- Guides the piston rod of a small air gripper, right at the cylinder's end.
- Rod: Ø7.88, ground stainless steel, 3.6 mm of stroke at 50 mm/s, greased.
- Side load: up to 190 N, when one jaw of the gripper is blocked at 7 bar.
- It sits in an aluminium gland with a Ø10.8 H7 bore, entered from the pressure side. The rod's seal lies in the same bore, from 5 mm above the gland's lower face, and needs a floor.
- At full opening a rubber washer, Ø14, strikes the bush from below with up to 355 N.
- It must not follow the rod into the cylinder.
- 10 to 40 °C; 300 a year.

Phosphor bronze runs well on ground stainless steel and stands a tight press fit. Sleeve and bore are turned and reamed in one chucking, so they share an axis.

The sleeve is Ø10.85 h7, nominally 0.05 mm larger than the gland's bore. That fit alone holds the bush when the rod draws back. It is 5 mm long, so its end face becomes the floor of the seal's room.

A Ø14 × 1 flange seats against the gland. The washer's blows and the air pressure both push the bush further home. The bore is 7.94 mm, which gives the rod 0.06 mm of play, and pressing in may take up to 0.03 of that. With the flange, the bore bears over 5.7 mm: 190 / (7.94 × 5.7) = 4.2 MPa.

The part in build123d (millimetres):

```python
"""Rod bush."""

from math import radians, tan
from build123d import *

IN = 25.4
EDGE = 0.3  # broken edges
SEAL_LEAD = 30  # flank of the cone that leads the sleeve into the gland, in degrees from the axis
ROD_D = 5 / 16 * IN
GLAND_BORE = 10.8
GUIDE_L, GUIDE_FLANGE_D, GUIDE_FLANGE_T, GUIDE_PRESS = 5, 14, 1, 0.05


def cone_length(step, flank=SEAL_LEAD):
    """Length of a lead-in that narrows by step on the radius."""
    return step / tan(radians(flank))


bore, sleeve = ROD_D / 2, (GLAND_BORE + GUIDE_PRESS) / 2
with BuildPart() as bush:
    with BuildSketch(Plane.XZ):
        Polygon((bore + EDGE, -GUIDE_FLANGE_T), (GUIDE_FLANGE_D / 2, -GUIDE_FLANGE_T), (GUIDE_FLANGE_D / 2, 0), (sleeve, 0),
                (sleeve, GUIDE_L - cone_length(EDGE)), (sleeve - EDGE, GUIDE_L), (bore, GUIDE_L), (bore, EDGE - GUIDE_FLANGE_T), align=None)
    revolve(axis=Axis.Z)

result = bush.part
```
